The motor in a robot's wrist sticks out 28 mm behind the wrist body, and something has to cover it.

Use the centre of the body's flat rear face as datum, y up, z sideways. The face is a 70 mm disc cut off at z = ±26.5. It has a central opening 54 high and 39 wide, and M3 threads, 7 deep, at y = ±31. The motor is 38 mm square for its first 12 mm and then 30 mm round.

The wrist bends ±120° about an axis along z, 24 mm ahead of this face. While it bends, the cap passes between fork cheeks at z = ±28. It also passes a cross wall 64 mm from that axis, which carries a plug 1.2 mm proud. From the cheek at z = −28, the fixed housing of the bend axis's gear stands in to z = −24. It is 48 mm round about that axis, with a 0.5 mm chamfer on its rim.

There is no load but handling, and indoor dust. We build 400 a year, and the tooling money is spoken for.

With no tooling money and no load, I print it in PA12 powder and paint it.

The swing sets the outside. The plug leaves a radius of 62.8 mm about the bend axis, so the upper and lower ends of the cap's back are trimmed to a radius of 61 mm about that axis. It is 48 mm wide, which leaves 4 mm to each cheek. But a sharp front edge at z = −24 would pass the chamfered rim of the gear housing at only 0.35 mm, and print tolerance, paint and 0.2 mm of play at the screws can use that up. So the front edges at z = ±24 have a 1 mm chamfer, which opens the gap to about 1 mm.

Inside, a pocket 52 × 40 mm and 29 mm deep clears the motor's end by 1 mm, under a 2 mm back wall. The side walls are 4 mm.

The two M3 screws sit deep in 6.4 mm bores on a 3.2 mm floor, so short screws do and their heads stay inside the swing. The price is a skin of only 0.8 mm outside each bore. It carries nothing, but it is the first place to look for damage.

The model, in CadQuery:

```python
"""Wrist cap. Its origin is the brief's datum, but here x points up, y sideways and z back from the face."""

import math
import cadquery as cq

CLEAR = {3: 3.4, 4: 4.5, 5: 5.5, 6: 6.6}
COVER_SEAT = 3.2
WRIST_HALF = 26.5
WRIST_BACK = -24
J6_SEAT = 59
WRIST_PROFILE = [(WRIST_BACK, 35), (27, 35), (37, 37.5), (J6_SEAT - 1.5, 37.5), (J6_SEAT, 36)]  # distance ahead of the bend axis, radius
WRIST_POCKET = (54, 39, 6.5)
WRIST_CAP, WRIST_CAP_SCREWS = (31, 2, 61), 31  # depth, wall, the radius that it swings in; x of its screws
WRIST_CAP_CHAMFER = 1  # on the front edges at both sides, which pass the gear housing's rim


def cap_screw_seats(body, places, depth, bore=6.4):
    """Counterbores and holes for a cap's M3 screws."""
    seats = cq.Workplane("XY", origin=(0, 0, COVER_SEAT)).pushPoints(places).circle(bore / 2).extrude(depth - COVER_SEAT)
    holes = cq.Workplane("XY", origin=(0, 0, -1)).pushPoints(places).circle(CLEAR[3] / 2).extrude(depth + 1)
    return body.cut(seats).cut(holes)


(depth, wall, swing), radius = WRIST_CAP, WRIST_PROFILE[0][1]
places = [(side * WRIST_CAP_SCREWS, 0) for side in (1, -1)]
half = WRIST_HALF - 2.5

# a round plan with flat sides, its corners rounded
corner = 8
flat_x = math.sqrt((radius - corner) ** 2 - (half - corner) ** 2)
arc_x, arc_y = (v * radius / (radius - corner) for v in (flat_x, half - corner))
cap = (
    cq.Workplane("XY")
    .moveTo(-flat_x, half)
    .lineTo(flat_x, half)
    .tangentArcPoint((arc_x, arc_y), relative=False)
    .threePointArc((radius, 0), (arc_x, -arc_y))
    .tangentArcPoint((flat_x, -half), relative=False)
    .lineTo(-flat_x, -half)
    .tangentArcPoint((-arc_x, -arc_y), relative=False)
    .threePointArc((-radius, 0), (-arc_x, arc_y))
    .tangentArcPoint((-flat_x, half), relative=False)
    .close()
    .extrude(depth)
    .faces(">Z")
    .edges()
    .fillet(4)
)
cap = cap.intersect(cq.Workplane("XZ", origin=(0, 0, WRIST_BACK)).circle(swing).extrude(radius, both=True))

for side in (1, -1):  # cut, since chamfer() would follow the round corners to the screws
    cap = cap.cut(
        cq.Workplane("YZ")
        .polyline([
            (side * (half - WRIST_CAP_CHAMFER - 1), -1),
            (side * (half + 1), WRIST_CAP_CHAMFER + 1),
            (side * (half + 1), -1),
        ])
        .close()
        .extrude(radius, both=True)
    )

pocket = (
    cq.Workplane("XY")
    .rect(WRIST_POCKET[0] - 2, WRIST_POCKET[1] + 1)
    .extrude(depth - wall)
    .edges("|Z")
    .fillet(8)
)
cap = cap.cut(pocket)

result = cap_screw_seats(cap, places, depth + 1)
```
